- Holds the upper bearings of a vertical ball screw, and the motor above in line with them.
- Datum: the screw's axis; height from the housing's underside.
- Two bearings, 22 outside, 14 mm high together, start 3 mm up. A retaining ring, 37 outside, with four M3 on a 29 mm circle, presses on them.
- A coupling, 25 across, fills 29 to 54 mm. Its screws and the lock nut below must be reachable from the front.
- Motor: 38.1 mm pilot, M4 on a 47.14 mm square, shaft 21 mm long.
- Mounting plate 44 mm behind the axis: M5 screws 20 mm each side at heights 10 and 42, 4 mm dowels between them.
- Thrust: 500 N either way at stall.
- Hood sides are 97.6 mm apart.
- 400 a year.

Motor and screw stay in line only if their seats share one axis, so the housing is a single block with both bored in one set-up. It is milled from 6061-T6 and anodised.

The block is 60 mm wide, 74 mm deep and 62 mm high. That height lets the motor's shaft reach 13 mm into the coupling. A 3 mm lip with a 17 mm hole supports the outer rings from below. The bearing seat is 13.6 mm deep for 14 mm of bearings, so they stand 0.4 mm proud and the retaining ring always presses them.

Above it, the 38.15 mm bore takes the motor's pilot and leaves room for ring and coupling. A 24 x 34 mm window in front gives access to the coupling's screws and the lock nut.

The thrust tips the block with 500 x 44 = 22 N m. The upper two screws, 42 mm from the lower edge, take about 260 N each.

The model, in build123d:

```python
"""Screw housing. Bearing seat and motor pilot are bored in line; the window reaches the screws of coupling and lock nut."""

import math
from build123d import *

PITCH = {3: 0.5, 4: 0.7, 5: 0.8, 6: 1, 8: 1.25}
DOWEL_TIGHT = 3.98
DOWEL_IN = 7.5
LEAD_IN = 0.5
CORNER = 2
FACE = 13
MOTOR_PITCH = 47.14
PILOT_D = 38.1
SCREW_W = 57
HOUSING_W, HOUSING_H, HOUSING_LIP, HOUSING_WINDOW = 60, 62, 3, (24, 34, 37)  # window: width, height, middle
HOUSING_SCREWS, HOUSING_DOWELS = [(x, z) for x in (-20, 20) for z in (10, 42)], [(0, 10), (0, 42)]
SCREW_BEARING = (8, 22, 7)
RETAINER = (17, 37, 4)
RETAINER_PCD = 29
BEARING_TOP = HOUSING_LIP + 2 * SCREW_BEARING[2]
SEAT_TOP = BEARING_TOP - 0.4  # the outer rings stand proud, so that the retainer always presses them
UP = (0, 0, 1)
RIGHT = (1, 0, 0)
FORE = (0, -1, 0)
AFT = (0, 1, 0)
STAND, HANG = (Align.CENTER, Align.CENTER, Align.MIN), (Align.CENTER, Align.CENTER, Align.MAX)


def facing(points, out):
    """A place at each point, its z pointing out of the metal."""
    return [Plane(point, z_dir=out).location for point in points]


def level(points, z, out=UP):
    return facing([(x, y, z) for x, y in points], out)


def upright(points, y, out):
    return facing([(x, y, z) for x, z in points], out)


def square(a, b):
    return [(i * a / 2, j * b / 2) for i in (-1, 1) for j in (-1, 1)]


def circle_of(pcd, angles):
    return [(pcd / 2 * math.cos(math.radians(a)), pcd / 2 * math.sin(math.radians(a))) for a in angles]


def rod(d, z0, z1, mode=Mode.ADD):
    with Locations((0, 0, min(z0, z1))):
        Cylinder(d / 2, abs(z1 - z0), align=STAND, mode=mode)


def drill(places, d, depth):
    with Locations(*places):
        Cylinder(d / 2, depth, align=HANG, mode=Mode.SUBTRACT)


def drill_blind(places, d, depth):
    drill(places, d, depth)
    with Locations(*[place * Pos(0, 0, -depth) for place in places]):
        Cone(0, d / 2, 0.3 * d, align=HANG, mode=Mode.SUBTRACT)


def tap_blind(places, m, depth):
    drill(places, m, depth)
    drill_blind(places, m - PITCH[m], depth + 3 * PITCH[m])


def ream_blind(places, d, depth):
    drill(places, d, depth + 0.5)
    drill_blind(places, round(d) - 0.2, depth + 1.5)


def lead_in(places, d):
    with Locations(*places):
        Cone(d / 2, d / 2 + LEAD_IN, LEAD_IN, align=HANG, mode=Mode.SUBTRACT)


def window(places, size, radius, depth):
    with BuildSketch(*[Plane(place) for place in places]) as shape:
        RectangleRounded(*size, radius)
    extrude(shape.sketch, -depth, mode=Mode.SUBTRACT)


def front_view(points, y):
    """Places on a face that looks forward, with their x to the right."""
    return [Plane((x, y, z), x_dir=RIGHT, z_dir=FORE).location for x, z in points]


def area(x, y, mode=Mode.ADD, radius=0):
    with Locations((sum(x) / 2, sum(y) / 2)):
        size = abs(x[1] - x[0]), abs(y[1] - y[0])
        RectangleRounded(*size, radius, mode=mode) if radius else Rectangle(*size, mode=mode)


MOTOR_HOLES = square(MOTOR_PITCH, MOTOR_PITCH)
RETAINER_HOLES = circle_of(RETAINER_PCD, (45, 135, 225, 315))
MOTOR_SEAT_D = PILOT_D + 0.05

back, (wide, high, middle) = SCREW_W - FACE, HOUSING_WINDOW
with BuildPart() as housing:
    with BuildSketch():
        area((-HOUSING_W / 2, HOUSING_W / 2), (-HOUSING_W / 2, back), radius=CORNER)
    extrude(amount=HOUSING_H)
    rod(MOTOR_SEAT_D, SEAT_TOP, HOUSING_H, Mode.SUBTRACT)
    rod(SCREW_BEARING[1], HOUSING_LIP, SEAT_TOP, Mode.SUBTRACT)
    rod(RETAINER[0], 0, HOUSING_LIP, Mode.SUBTRACT)
    lead_in([Pos(0, 0, HOUSING_H)], MOTOR_SEAT_D)
    lead_in([Pos(0, 0, SEAT_TOP)], SCREW_BEARING[1])
    window(front_view([(0, middle)], -HOUSING_W / 2), (wide, high), 5.5, HOUSING_W / 2)
    tap_blind(level(MOTOR_HOLES, HOUSING_H), 4, 11)
    drill(level(RETAINER_HOLES, SEAT_TOP), 3, SEAT_TOP)
    tap_blind(upright(HOUSING_SCREWS, back, AFT), 5, 12)
    ream_blind(upright(HOUSING_DOWELS, back, AFT), DOWEL_TIGHT, DOWEL_IN)

result = housing.part
```
